I need the load-bearing part of a skateboard deck: the beam that carries a 100 kg rider between two trucks. It stays in sight, and no two should look alike. Measure from the middle between the trucks. Their screw patterns are centred 295 mm either way along the board, each with four M5 screws, 41.3 mm apart across and 54 mm along. The heads are 90 degree countersunk, 9.3 mm across, and must sit flush on top.

Tinted casting resin will fill both sides, from your part's edges to a symmetrical outline, and it must stay on when a 1,000 N heel lands on it 82 mm off the centre line. The whole deck can be up to 950 x 260 mm. Sag under 1,000 N in the middle must stay below 8 mm, and a kerb can bring 4 kN for an instant. It lives outdoors, in spray and under bare hands. 200 a year.

The wood has to be a stiff beam and also give the resin something to hold. I use one koa plank, 19 mm thick, with its grain along the board; the figure differs in every plank. It narrows to 144 mm between the trucks. There, 1,000 N over the 590 mm span gives 17 MPa and less than 5 mm of sag; 4 kN gives 68 MPa, against about 92 MPa at break.

The live edges are routed, and each gets nine holes, 8 mm across and 15 mm deep, at 60 mm spacing in mid-thickness. Resin sets in them as dowels, so it doesn't hang on the bond alone. The rim is rounded to 5 mm, top and bottom, for hands and shins. Screw holes are 5.3 mm, with countersinks of 10.4 mm. The deck is routed as one after the pour, then varnished to keep water out. The varnish on top carries grit, which isn't drawn, as a smooth coat would be slippery underfoot in spray.

The part in CadQuery (millimetres):

```python
"""Slab."""

import cadquery as cq

TRUCK_Y = 295
PATTERN, SCREW_HOLE = (41.3, 54), 5.3  # standard four-hole truck pattern
DECK_T = 19
EDGE_R = 5  # also on the underside
HALF_OUTLINE = [(0, -449, 160), (73, -437, 55), (94.5, -315, 1100), (112, -161, 1200), (115, 161, 800), (99.5, 306, 250), (60, 393, 80), (0, 406, 80)]
POUR_X = 130  # the live edges run out through the deck's rim, and their lines are closed here
LEFT_EDGE = [(-POUR_X, -354, 0), (-100, -354, 0), (-64, -257, 130), (-58, -188, 60), (-69, -127, 130), (-47, -9, 150), (-53, 38, 24),
             (-101, 41, 3.5), (-107, 108, 110), (-97.5, 155, 300), (-96.5, 250, 360), (-86, 360, 0), (-POUR_X, 360, 0)]
RIGHT_EDGE = [(POUR_X, -410, 0), (83, -410, 0), (89.5, -286, 450), (102.5, -160, 270), (95.5, -69, 600), (95.5, 63, 55),
              (87.5, 84, 25), (86.5, 156, 180), (98.5, 229, 130), (97.5, 330, 0), (POUR_X, 330, 0)]
DOWEL_D, DOWEL_L, DOWEL_YS = 8, 15, range(-240, 241, 60)  # holes in the live edges, in which the resin sets as dowels
COUNTERSINK_D = 10.4
HOLES = [(i * PATTERN[0] / 2, j * PATTERN[1] / 2) for i in (-1, 1) for j in (-1, 1)]
DECK_HOLES = [(x, y + end * TRUCK_Y) for end in (1, -1) for x, y in HOLES]


def rounded(corners):
    """The sketch inside corners (x, y, radius)."""
    points = [corner[:2] for corner in corners]
    sketch = cq.Sketch().polygon(points + points[:1])
    for x, y, radius in corners:
        if radius:
            sketch.reset().vertices(cq.selectors.NearestToPointSelector((x, y, 0))).fillet(radius)
    return sketch.reset()


def deck_outline():
    return rounded(HALF_OUTLINE + [(-x, y, radius) for x, y, radius in HALF_OUTLINE[-2:0:-1]])


def deck_blank():
    return cq.Workplane("XY").placeSketch(deck_outline()).extrude(DECK_T).faces("|Z").edges().fillet(EDGE_R)


def dowels(corners, room):
    """The places of the holes in a live edge."""
    side = corners[0][0] / POUR_X
    mouths = []
    for y in DOWEL_YS:
        line = cq.Edge.makeLine(cq.Vector(0, y, 0), cq.Vector(side * (POUR_X - 1), y, 0))
        x = min((vertex.X for vertex in line.intersect(room.val()).Vertices()), key=abs)
        mouths.append((x, y))
    return mouths


def pour(corners):
    """The room beside a live edge that the resin fills, with its dowels."""
    room = cq.Workplane("XY", origin=(0, 0, -DECK_T)).placeSketch(rounded(corners)).extrude(3 * DECK_T)
    for x, y in dowels(corners, room):
        dowel = cq.Workplane("YZ", origin=(x - DOWEL_L, y, DECK_T / 2)).circle(DOWEL_D / 2).extrude(2 * DOWEL_L)
        room = room.union(dowel)
    return room


# The plank's natural edges differ from board to board; here they are routed
slab = (
    deck_blank()
    .cut(pour(LEFT_EDGE))
    .cut(pour(RIGHT_EDGE))
    .copyWorkplane(cq.Workplane("XY", origin=(0, 0, DECK_T)))
    .pushPoints(DECK_HOLES)
    .cskHole(SCREW_HOLE, COUNTERSINK_D, 90)
)

result = slab
```
